- Keeps water out where two round leads leave a motor's cable outlet (IP65, about 100 °C).
- Datum: the outlet's front face and its foot plane, x inward.
- Leads: 6 mm in diameter, centred 4.3 mm to each side and 5.2 mm above the foot. Other parts take their pull.
- Outlet: a notch open at the foot, 19.8 mm wide there, straight-sided to 4.1 mm high, then closing in to a 3.9 mm radius round each lead. It passes through a front wall from 0 to 1.6 mm and enters a second wall from 3.9 to 5.6 mm, where it ends; only a slot for each lead goes on. Between the walls there is free width of 29 mm.
- A flat gasket closes the notch from below.
- It must not be pushed out or pulled through. One a motor, 20,000 a year.

Rubber has to press on the leads, the notch and the gasket at once, so this is one soft silicone block moulded to the notch's shape.

Its outline is 0.3 mm larger than the notch on the sides and round the leads. The holes are 5.5 mm for 6 mm leads. As the outlet is screwed down, the rubber is squeezed between the two.

The block is 5.1 mm long and so reaches into both walls. Ears 24 mm wide, 4.2 high and 2.1 thick sit in the 2.3 mm space between the walls. They reach 2.1 mm past the notch on each side, which stops the block from moving either way.

The holes are closed rings with no slit to leak, so the leads are threaded through before their ends are fitted. The mould opens along the leads and parts at the back of the ears.

CAD program (build123d, mm):

```python
"""Grommet. x = 0 is the block's front face, 0.4 mm behind the outlet's front face; z = 0 is the outlet's foot plane."""

import math
from build123d import *

EDGE = 0.4  # from the outlet's front face to the block's
OUTLET_WALL = 1.6
GROMMET_W = 20
GROMMET_FOOT = 4.2
GROMMET_L = 5.5
GROMMET_EARS = 24
GROMMET_WALL = 1
GROMMET_SQUEEZE = 0.2
GROMMET_GRIP = 0.5  # its holes are this much under the leads
GROMMET_PLAY = 0.1  # each side of its ears
LEAD_D = 6
LEAD_PITCH = 8.6
LEAD_H = 5.2


def polar(radius, angle):
    return radius * math.cos(math.radians(angle)), radius * math.sin(math.radians(angle))


def grommet_outline(over=0.0):
    """The outline that notch and rubber share: the notch is 0.1 mm inside it, the rubber is larger by over."""
    foot, r = GROMMET_W / 2 + over, LEAD_D / 2 + GROMMET_WALL + over
    with BuildSketch(Plane.YZ) as notch:
        with BuildLine():
            side = Polyline((0, 0), (foot, 0), (foot - 0.2, GROMMET_FOOT + over), Vector(LEAD_PITCH / 2, LEAD_H) + Vector(polar(r, 5)))
            RadiusArc(side @ 1, (LEAD_PITCH / 2, LEAD_H + r), -r)
            Line((LEAD_PITCH / 2, LEAD_H + r), (0, LEAD_H + r))
            mirror(about=Plane.YZ)
        make_face()
    return notch.sketch


EARS_AT = (OUTLET_WALL + GROMMET_PLAY - EDGE, GROMMET_L - OUTLET_WALL - GROMMET_PLAY - EDGE)

with BuildPart() as grommet:
    extrude(grommet_outline(GROMMET_SQUEEZE), GROMMET_L - EDGE, dir=(1, 0, 0))
    with BuildSketch(Plane.YZ.offset(EARS_AT[0])):  # the ears keep it in the outlet
        Rectangle(GROMMET_EARS, GROMMET_FOOT, align=(Align.CENTER, Align.MIN))
    extrude(amount=EARS_AT[1] - EARS_AT[0])
    with BuildSketch(Plane.YZ):
        with Locations((-LEAD_PITCH / 2, LEAD_H), (LEAD_PITCH / 2, LEAD_H)):
            Circle((LEAD_D - GROMMET_GRIP) / 2)
    extrude(amount=GROMMET_L, mode=Mode.SUBTRACT)

result = grommet.part
```
